- Closes the opening over one fuse in a switch's cover, so that the fuse can be seen but not touched, and keeps the fuse's catch in place.
- Datum: x from the middle of the switch, y from the pole's centre, z from the mounting plate.
- Cover front: arched at 230 mm radius from x -38 to 96, highest at x 18, z 108; from x -38, z 101.1 it falls straight toward x -85, z 94.5, and ends at x -68. Poles are 57 mm apart.
- Ribs under the front can be held from below: at x 12, faces at y ±20.7, lower edges z 86; and at x -50.2 and 74.2, lower edges z 90 and 93.
- Catch: a 3 mm pin, 9 mm long, lies in open cradles at x 54, z 97 and must stay free to turn. Its button, 4 mm wide at x 60 to 65, stands up to z 109 and must not be pressed by a palm. A fingertip's press turns it 20° about the pin, which carries it to x 68.
- Live lugs reach z 94.5. 690 V.
- 60,000 a year.

Clear, tough and flame-retardant points to polycarbonate, moulded in one piece with its fastenings.

The pane is 2 mm thick and follows the cover's arch and slope, so it lies flat on the front and covers the openings from x -49.6 to 73.6. Four legs, about 9 mm wide at their tips, reach down and snap under the ribs: one at each end and one on each side. They taper toward their tips, which spreads the bending when the window is pressed in.

Two fingers reach down to just above the catch's pin. They stop it leaving its cradles but leave 0.1 mm to turn, so the catch needs no pin or screw of its own. A slot 5 mm wide lets the button through. Guards, about 1.2 mm thick, stand on both sides up to z 109.5, half a millimetre above the button: a fingertip reaches it, a palm rests on the guards.

CAD program (FreeCAD, mm):

```python
"""Window."""

from math import radians, sqrt, tan

import FreeCAD as App
import Part
from FreeCAD import Vector

DRAFT, SHUT_OFF, PLAY = 0.5, 3.5, 0.2
WIDTH = 184
RIB = 2
PIVOT_X = -85
CROWN_X, CROWN_Z, CROWN_R, CROWN = 18, 108, 230, (-38, 96)
SLOPE_Z = 94.5
TOP = 112
BAR_Z = 93
PANE = (-50, 74)
PANE_WIDE = 41
PANE_THICK = 2
LEG_X, LEG_WIDE, LEG_HIGH, LEG_Z, END_LEG_Z = 12, 9, 30, 86, (90, 93)
LEG_SECTION = ((-0.3, LEG_HIGH), (-2, LEG_HIGH), (-1.2, -2.5), (-0.2, -2.5), (1.1, -0.7), (1.1, -PLAY), (PLAY, -PLAY))
LEGS = [App.Placement(Vector(*point), App.Rotation(Vector(0, 0, 1), angle)) for point, angle in (
    ((PANE[0], 0, END_LEG_Z[0]), 180),
    ((PANE[1], 0, END_LEG_Z[1]), 0),
    ((LEG_X, -PANE_WIDE / 2, LEG_Z), -90),
    ((LEG_X, PANE_WIDE / 2, LEG_Z), 90),
)]
CATCH_X = 54
CATCH_Z = 97
CATCH_THICK = 4
CATCH_PIN = 3
CATCH_SPAN = 9
WELL = (49, 69)
BUTTON = (60, 65)
BUTTON_TOP = 109
GUARD_Y = 9


def both(y):
    return [-y, y]


def span(middle, length):
    return middle - length / 2, middle + length / 2


def lean(height, angle=DRAFT):
    return height * tan(radians(angle))


def prism(points, direction):
    """A closed outline, extruded along direction."""
    return Part.Face(Part.makePolygon(points + points[:1])).extrude(direction)


def pad(x, ys, wide, z, draft=DRAFT):
    """A drafted rectangular pad or pocket at each of ys."""
    pads = []
    for y in ys:
        outlines = []
        for height, inset in ((z[0], 0), (z[1], lean(abs(z[1] - z[0]), draft))):
            x0, x1 = x[0] + inset, x[1] - inset
            y0, y1 = y - wide / 2 + inset, y + wide / 2 - inset
            corners = [(x0, y0), (x1, y0), (x1, y1), (x0, y1), (x0, y0)]
            outlines.append(Part.makePolygon([Vector(a, b, height) for a, b in corners]))
        pads.append(Part.makeLoft(outlines, True, True))
    return Part.makeCompound(pads)


def across(points, wide):
    """An outline in x and z, extruded across the poles."""
    return prism([Vector(x, -wide / 2, z) for x, z in points], Vector(0, wide, 0))


def tapered(x, wide, z, angle=SHUT_OFF):
    """A trapezoid that is wide across at z[0] and grows toward z[1]."""
    far = wide / 2 + lean(abs(z[1] - z[0]), angle)
    return [(x - wide / 2, z[0]), (x + wide / 2, z[0]), (x + far, z[1]), (x - far, z[1])]


def crown(x, lift=0):
    return x, CROWN_Z - CROWN_R + sqrt((CROWN_R + lift) ** 2 - (x - CROWN_X) ** 2)


def under_pane(lift):
    """All that lies under the cover's arch and the straight slope beyond it, grown by lift."""
    y = -WIDTH / 2 - 2
    start, middle, end = [Vector(x, y, z) for x, z in (crown(x, lift) for x in (CROWN[0], CROWN_X, CROWN[1]))]
    arch = Part.Arc(start, middle, end).toShape()
    rest = Part.makePolygon([
        end,
        Vector(CROWN[1], y, 0),
        Vector(PIVOT_X, y, 0),
        Vector(PIVOT_X, y, SLOPE_Z + lift),
        start,
    ])
    return Part.Face(Part.Wire([arch] + rest.Edges)).extrude(Vector(0, WIDTH + 4, 0))


def window_leg(section=LEG_SECTION):
    """A snap leg; its origin is level with the lower edge of the rib that it hooks under, PLAY short of the rib's face, and the barb points along x."""
    front = [Vector(-5, y, z) for y, z in tapered(0, LEG_WIDE - 0.5, (-3, LEG_HIGH))]
    return across(section, 2 * LEG_WIDE).common(prism(front, Vector(10, 0, 0)))


window = Part.makeBox(PANE[1] - PANE[0] - 4 * PLAY, PANE_WIDE + 3, TOP - BAR_Z,
                      Vector(PANE[0] + 2 * PLAY, -(PANE_WIDE + 3) / 2, BAR_Z))
window = window.makeFillet(3, [e for e in window.Edges if e.BoundBox.ZLength > 1])
window = window.cut(pad(span(LEG_X, LEG_WIDE + 5), both(PANE_WIDE / 2 + 1), 2.8, (BAR_Z, TOP), 0))
window = window.cut(under_pane(0))
leg = window_leg()
window = window.fuse([leg.transformed(place.toMatrix()) for place in LEGS])
# Two fingers keep the catch's pins in their cradles
window = window.fuse(pad(span(CATCH_X, CATCH_PIN - PLAY), both(CATCH_SPAN / 2 - 1), RIB,
                         (TOP, CATCH_Z + CATCH_PIN / 2 + 0.1)))
window = window.removeSplitter().common(under_pane(PANE_THICK))
# Two guards keep a palm off the catch's button
guards = pad((BUTTON[0] - 3, WELL[1]), both(GUARD_Y), 1.4, (CATCH_Z, BUTTON_TOP + 0.5))
window = window.fuse(guards.cut(under_pane(PANE_THICK / 2))).removeSplitter()
window = window.cut(pad((BUTTON[0] - 0.5, WELL[1]), [0], CATCH_THICK + 1, (TOP, BAR_Z)))

result = window.removeSplitter()
Part.show(result)
```
